- Takes weight off a pool robot so that it can climb walls: at least 1.8 N of lift from each float.
- Datum: axis of a mounting post, at the top of the lid it stands on.
- Post: up to 8 mm in diameter and 14 mm high; a screw with a 12 mm washer goes into its top.
- A rib on the lid runs fore and aft 22.2 mm outboard of the post, 2.4 mm thick and 18 mm high.
- Room: 45 mm outboard to the hull wall; 38 mm ahead to screw heads; 48 mm up to cables. Inboard, a round flange of 55.5 mm radius is centred 99 mm inboard and 48 mm behind.
- Under water at up to 30 kPa, for two hours at a time.
- 100,000 a year.

Lift comes from volume, so the float fills the space it is given: a block of 86 × 74 × 35 mm. After its taper and cut-outs about 0.20 litres remain, and 0.20 × 9.81 = 2.0 N, less the foam's own small weight.

It is closed-cell foam, moulded to shape. Closed cells keep water out without a skin or a joint that could leak. They do shrink under pressure, so the lift at 30 kPa has to be tested.

A hole of 8.2 mm fits over the post. Above it a 14 mm well takes the washer, which holds the foam down by a narrow shoulder. One screw would let the block turn, so a groove in its base sits over the lid's rib. The groove widens toward the base, which helps it off the mould and onto the rib. The sides taper by 2°, and the top edge is rounded.

The model, in CadQuery:

```python
"""Float. Closed-cell foam; its groove sits on the box lid's end rib."""

import math
import cadquery as cq

SHUT_OFF = 3.5  # the lean of edges where the halves of a mould close on each other
BOSS = 7.6
BOX_HALF = 118
END_RIB_X = BOX_HALF + 3.2
END_RIB_SIZE = (2.4, 132)
END_RIB_HEIGHT = 18
FLOAT_AT, FLOAT_SIZE, FLOAT_POST = (99, -62), (86, 74, 35), 14


def slope(angle):
    return math.tan(math.radians(angle))


def float_groove():
    width, depth, height = END_RIB_SIZE[0] + 0.6, END_RIB_SIZE[1], END_RIB_HEIGHT + 0.5
    spread = 2 * height * slope(SHUT_OFF)
    return (
        cq.Workplane("XY", origin=(END_RIB_X - FLOAT_AT[0], 0, 0))
        .rect(width + spread, depth + spread)
        .workplane(offset=height)
        .rect(width, depth)
        .loft(ruled=True)
    )


def post_hole(height):
    """The hole for the post, with a wider recess that opens toward the top."""
    radius = (BOSS + 0.6) / 2
    return (
        cq.Workplane("XZ")
        .polyline([
            (0, 0),
            (radius, 0),
            (radius - FLOAT_POST * slope(0.6), FLOAT_POST),
            (7, FLOAT_POST),
            (7 + (height - FLOAT_POST) * slope(2), height),
            (0, height),
        ])
        .close()
        .revolve(360, (0, 0), (0, 1))
    )


width, depth, height = FLOAT_SIZE
foam = (
    cq.Workplane("XY")
    .placeSketch(cq.Sketch().rect(width, depth).vertices().fillet(8))
    .extrude(height, taper=2)
    .faces(">Z")
    .edges()
    .fillet(4)
    .cut(post_hole(height))
    .cut(float_groove())
)

result = foam
```
